- Six of these are needed a year, three in each robot fish: the lower hinge pins of the tail.
- Datum: the underside of the front link's tongue; heights upward.
- In the tongue, from 0 to 11: a bush of 8 mm bore, an O-ring for an 8 mm shaft and a clamp ring. A dry room begins at 11.
- In the fork's lower lug, from -1.1 down: an 8 mm bore that widens to 10.2 mm at about -15.
- The lug has holes for a 3 mm cross pin at -11.
- In the first two joints the pin goes in from below, through the lug, where only a screwdriver reaches it. The last fork is split and closes round its pin; in place of the widened bore it has a pocket for a head, 10.6 mm across, from -14.7 down to -19.3.
- Side load about 25 N, when the fish is lifted by its head. Swing ±35°; no drive torque.
- Chlorinated water up to the O-ring.

The pin stands still in the fork and turns in the bush, so its surface must stay smooth in pool water: stainless 316, turned.

Strength doesn't set the diameter. From the lug to the middle of the bush is 3.9 mm, and 25 × 3.9 / 49 gives 2 MPa. The bush and the O-ring ask for 8 mm, less 0.06 mm to run freely.

The pin is 30 mm long and ends where the dry room begins, so it takes no space inside. A 10 mm head with a 45° shoulder stops it in the widened bore with its cross hole at the height of the fork's holes. A slot in the head, in line with that hole, lets a screwdriver turn it until the cross pin slides in. The chamfered tip enters the O-ring without cutting it.

CAD program (CadQuery, mm):

```python
"""Lower pivot. The underside of the tongue, the brief's datum, lies at z = 57."""

import cadquery as cq

TONGUE_LOW = 57
TONGUE_WALL = 11
ROOM_LOW = TONGUE_LOW + TONGUE_WALL
PIVOT_D = 8
RUN = 0.06
PIN_LOW = 38
PIN_HEAD = 10
PIN_NECK_Z = 42
DRIVER_SLOT = (1.5, 1.5)  # in line with the cross hole, to turn a pivot to its pin
CROSS_PINS = {"tube": 154.5, "shaft": 142, "pin": 46}
CROSS_D = 3

CHAMFER = 0.5

CROSS_HOLE = CROSS_D + 0.02

r, head = (PIVOT_D - RUN) / 2, PIN_HEAD / 2
blank = (
    cq.Workplane("XZ")
    .polyline([
        (0, PIN_LOW),
        (head - CHAMFER, PIN_LOW),
        (head, PIN_LOW + CHAMFER),
        (head, PIN_NECK_Z + r - head),
        (r, PIN_NECK_Z),
        (r, ROOM_LOW - CHAMFER),
        (r - CHAMFER, ROOM_LOW),
        (0, ROOM_LOW),
    ])
    .close()
    .revolve(360, (0, 0, 0), (0, 1, 0))
)

cross_hole = (
    cq.Workplane("XZ", origin=(0, 0, CROSS_PINS["pin"]))
    .circle(CROSS_HOLE / 2)
    .extrude(10, both=True)
)
driver_slot = cq.Workplane("XY", origin=(0, 0, PIN_LOW)).box(DRIVER_SLOT[0], 12, 2 * DRIVER_SLOT[1])

pin = blank.cut(cross_hole).cut(driver_slot)

result = pin
```
